Inside a rover's flexible wheel, two thin discs limit how far the tread can be pushed in. Three of these parts join the discs near their rims so that neither can tip when the tread lands on it.

- The discs' facing sides are 80 mm apart.
- Each disc is 2 mm thick and has 4.5 mm holes on a 228 mm circle. M4 × 12 screws come in from outside.
- The wheel's leaf springs bow to within 23 mm of this part's axis, and must never touch it.
- The load is mostly in the planes of the discs, which the hub carries. This part only holds their spacing.
- It turns with the wheel at 2 rpm, in dry sand.
- 36 a year; low mass counts, since there are eighteen on a rover.

Since the hub carries the discs' main load, a plain aluminium rod will do. It is turned from 6061 bar, 9 mm in diameter and 80 mm long, and weighs about 13 g.

The length is the one size that matters, because the three posts of a wheel set the discs parallel. Both ends are therefore faced square.

Each end has an M4 thread 12 mm deep. The screw passes through 2 mm of disc and reaches 10 mm in, so it clamps the disc before it runs out of thread. Around the thread 2.5 mm of wall is left.

With a radius of 4.5 mm the post stays more than 18 mm clear of the springs' bows. The edges have a 0.3 mm chamfer.

CAD program (CadQuery, mm):

```python
"""Tie post."""

import cadquery as cq

PITCH = {3: 0.5, 4: 0.7, 5: 0.8, 6: 1.0}
HUB_LAND = 40
TIE_D = 9
TIE_THREAD = 12


def tap(body, face, m, depth):
    """Blind threads; the core hole runs three pitches further."""
    return (
        body.faces(face).workplane().hole(m - PITCH[m], depth + 3 * PITCH[m])
        .faces(face).workplane().hole(m, depth)
    )


post = (
    cq.Workplane("XY")
    .cylinder(2 * HUB_LAND, TIE_D / 2)
    .faces("|Z").edges().chamfer(0.3)
)
post = tap(post, ">Z", 4, TIE_THREAD)
post = tap(post, "<Z", 4, TIE_THREAD)

result = post
```
